A thermal gas meter compares a heated sensor with an unheated one. One small part must carry both in the tip of the probe. Take the joint between the stem and the guard tube as z = 0.

- Both tubes are 10 mm outside and have an 8 mm bore. Each has a notch across its end at the joint, 2 mm wide and 1.8 mm deep, square to the flow.
- Each sensor is a ceramic strip 2 x 0.7 x 14.5 mm with two 0.4 mm leads, 1.4 mm apart, at its upper end. The sensing film on the last 3 mm must be centred at z = -13.
- The leads meet feedthrough pins at z = 5. The two pairs are 3 mm apart, across the flow.
- The gas window begins at z = -7.
- The heated strip reaches 110 °C; as little of its heat as possible may reach the other.
- Nothing may work loose in the gas stream. 2,000 a year.

Heat leaking between the sensors would read as flow, so I choose steatite. It conducts about a tenth as well as alumina, insulates electrically and is untroubled by 110 °C. It is pressed and fired, which suits a shape whose slots and holes all run one way.

The body is 7.85 mm in diameter and runs from z = -5 to 4, clear of the window and the pins. Two slots, 2.3 x 1.0 mm, open downwards and leave 0.15 mm for cement all round each strip. Their floors lie at z = 0, so in a holder set at its height, a strip pushed home has its film centred at -13 without a gauge of its own. A 2 mm web separates them. The leads go on through 0.7 mm holes.

Two lugs, 1.85 mm wide, 3 mm high and 9.6 mm across their tips, fit the notches of both tubes and fix the angle. They stop 0.2 mm inside a 10 mm tube's surface. They don't fix the height: the two notches make 3.6 mm for 3 mm of lug, and a loose holder would rattle on the sensors' leads. So the lugs are cemented into the stem's notch with 1.5 mm of their height standing out of its end, which puts the slots' floors at z = 0.

The part in CadQuery (millimetres):

```python
"""Element holder. The elements stand on the floors of two slots, and their leads go on through."""

import cadquery as cq

LUG = (1.85, 9.6, 3)
HOLDER_D, HOLDER_H, HOLDER_Z, CEMENT = 7.85, 9, -5, 0.15
CHIP_W = 2
CHIP_T = 0.7
CHIP_Y = 1.5
LEAD_D = 0.4
LEAD_X = 0.7

holder = (
    cq.Workplane("XY", origin=(0, 0, HOLDER_Z))
    .circle(HOLDER_D / 2)
    .extrude(HOLDER_H)
    .union(cq.Workplane("XY").box(*LUG))
    .copyWorkplane(cq.Workplane("XY"))
    .pushPoints([(0, -CHIP_Y), (0, CHIP_Y)])
    .rect(CHIP_W + 2 * CEMENT, CHIP_T + 2 * CEMENT)
    .cutBlind(-HOLDER_H)
    .copyWorkplane(cq.Workplane("XY", origin=(0, 0, HOLDER_Z + HOLDER_H)))
    .rarray(2 * LEAD_X, 2 * CHIP_Y, 2, 2)
    .hole(LEAD_D + 2 * CEMENT)
)

result = holder
```
